Small lamps on a circuit board show a robot's status through its rear wall. A translucent part should close the window, spread the light and carry the board. Origin: centre of the window on the wall's inner face.

- Window 42 x 10.5 mm, corner radius 2, in a wall 2.5 mm thick. It narrows by about 0.1 mm toward the inside.
- The part goes in from inside and must not stand out beyond the wall.
- Lamp board: 62 x 14 mm, with 2.7 mm holes 27 mm either side of the centre, fitted from inside with a screwdriver.
- A socket's nut begins 11.7 mm below the centre.
- The board weighs only a few grams. Indoor use, handled by students; 1,000 a year.

Window, flange and board posts can be a single moulding, which saves a bracket. White PC passes the light and stands up to knocks from students.

A raised pad of 41.6 x 10.1 fills the window with about 0.15 mm of play a side. It is 1 mm high in a 2.5 mm wall, so it sits back from the outside and isn't scraped. Behind it a flange of 62 x 16 x 1.5 gives a broad face for gluing to the wall; its lower edge is 8 mm below centre, clear of the nut.

Two round posts, 5 mm across, stand 27 mm either side of the centre. They hold the board 7 mm behind the flange, which gives the light room to spread; whether the dots merge fully is to be tested. Their 1.9 mm holes take 2.2 mm thread-forming screws, so no inserts are needed. Posts and pad taper for release from the mould.

CAD program (CadQuery, mm):

```python
"""Diffuser. z outward; the flange is glued to the inside of the rear wall, on z = 0."""

from math import radians, tan
import cadquery as cq

LIGHT = (42, 10.5, 2)  # width, height, corner radius
LIGHT_SCREWS = [(-27, 0), (27, 0)]
LIGHT_BOSS = (5, 8.5)  # diameter, depth behind the wall
DIFFUSER_FLANGE = (62, 16, 1.5)


def lean(height, angle):
    return height * tan(radians(angle))


flange = (
    cq.Workplane("XY")
    .box(*DIFFUSER_FLANGE, centered=(True, True, False))
    .translate((0, 0, -DIFFUSER_FLANGE[2]))
    .edges("|Z")
    .fillet(2)
)

window = (
    cq.Sketch()
    .rect(LIGHT[0] - 0.4, LIGHT[1] - 0.4)
    .vertices()
    .fillet(LIGHT[2] - 0.2)
)
lens = cq.Workplane("XY").placeSketch(window).extrude(1, taper=2)

boss_height = LIGHT_BOSS[1] - DIFFUSER_FLANGE[2]
boss = cq.Solid.makeCone(
    LIGHT_BOSS[0] / 2,
    LIGHT_BOSS[0] / 2 - lean(boss_height, 1),
    boss_height,
    cq.Vector(0, 0, -DIFFUSER_FLANGE[2]),
    cq.Vector(0, 0, -1),
)
bosses = cq.Workplane("XY").pushPoints(LIGHT_SCREWS).eachpoint(lambda loc: boss.moved(loc))

bores = (
    cq.Workplane("XY", origin=(0, 0, -LIGHT_BOSS[1]))
    .pushPoints(LIGHT_SCREWS)
    .circle(1.9 / 2)
    .extrude(boss_height)
)

result = flange.union(lens).union(bosses).cut(bores)
```
